- Purpose: shades two infrared receivers of a toy robot while it follows a line on the floor. A child plugs it in for that and pulls it out again.
- Datum: centre of the sensor panel's floor; depth counts outward from that floor.
- Receivers: 5 mm across, 7.6 mm either side of centre, round tips at depth 3.7.
- Emitters: 5 mm across, 16.6 mm either side; they must stay uncovered.
- Socket: blind hole at the centre, 3.5 mm across, 2.9 mm deep.
- Recess round it all: 7.5 mm high at the floor, 7.65 mm at its front edge, depth 5.6.
- Ground: at depth 16.5 in use; leave at least 5 mm free for edges and crumbs.
- Force to fit or remove: a few newtons, many times.
- 50,000 a year.

Stray light comes from the side, so the hood is a flat tube round both receivers, 9.1 mm deep. Its mouth ends 7.4 mm above the ground. ABS coloured with carbon black blocks infrared, which some black dyes let through, and springs well enough for a plug; it is injection moulded.

The outside is 22.8 mm wide, which stays clear of the emitters, and 7.6 mm high at the mouth. It narrows toward the panel as the recess does. The wall is about 1.1 mm. The bore tapers from both ends to a waist halfway, where the two mould halves meet, and still clears the receivers.

A 1.2 mm bridge at the waist, between the receivers, carries a split peg. Starting that far out makes its two prongs 7.25 mm long and so softer. They measure about 3.75 mm over both at the socket's mouth. Their edges meet the 3.5 mm hole first, so each bends some 0.16 mm and holds by friction. The force is to be tested.

The part in CadQuery (millimetres):

```python
"""Sensor hood. Its split peg holds by friction, and goes in and out by hand.

The centre of the panel's floor lies at x 0, y -8.5, z 15; depth counts from there toward -y, and the receivers lie along x.
"""

import math
import cadquery as cq

LOW_DRAFT = 0.6
LEAD_IN = 0.3

SLOT_Z = 15
BEZEL_FLOOR_Y = -8.5
RECEIVER_X = 7.6
RIM_T = 1.2
HOOD_R, HOOD_Y, HOOD_WALL = 3.8, -17.6, 1.15  # the sensor hood plugs into the panel and shades both receivers
HOOD_WAIST_Y = (HOOD_Y + BEZEL_FLOOR_Y) / 2  # its bore is drafted from both ends to here, where the peg has its root
HOOD_PEG_D, HOOD_PEG_W, HOOD_PEG_SLIT = 3.85, 2.2, 1.4  # two prongs that spring against the wall of the socket
BOARD_T = 1.2
BOARD_Y = -2.4
BOARD_FACE_Y = BOARD_Y - BOARD_T


def front(y):
    """A workplane at depth y, centred between the receivers: (x, z) along -y."""
    return cq.Workplane("XZ", origin=(0, y, SLOT_Z))


def hood_outline(y, r):
    return front(y).slot2D(2 * (RECEIVER_X + r), 2 * r)


hood = hood_outline(HOOD_Y, HOOD_R).extrude(HOOD_Y - BEZEL_FLOOR_Y, taper=LOW_DRAFT)
for end in (HOOD_Y, BEZEL_FLOOR_Y):
    hood = hood.cut(hood_outline(end, HOOD_R - HOOD_WALL).extrude(end - HOOD_WAIST_Y, taper=LOW_DRAFT))

# A bridge between the receivers carries the peg
bridge = front(HOOD_WAIST_Y).rect(HOOD_PEG_D + 2 * RIM_T, 2 * (HOOD_R - 0.5)).extrude(RIM_T)

x, z = HOOD_PEG_SLIT / 2, HOOD_PEG_W / 2
corner_x = math.sqrt((HOOD_PEG_D / 2) ** 2 - z**2)
prong = (
    front(HOOD_WAIST_Y)
    .moveTo(x, -z)
    .lineTo(corner_x, -z)
    .threePointArc((HOOD_PEG_D / 2, 0), (corner_x, z))
    .lineTo(x, z)
    .close()
    .extrude(HOOD_WAIST_Y - (BOARD_FACE_Y - 2.2), taper=LOW_DRAFT)
    .faces(">Y")
    .edges(">X")
    .chamfer(LEAD_IN)
)

result = hood.union(bridge).union(prong).union(prong.mirror("YZ"))
```
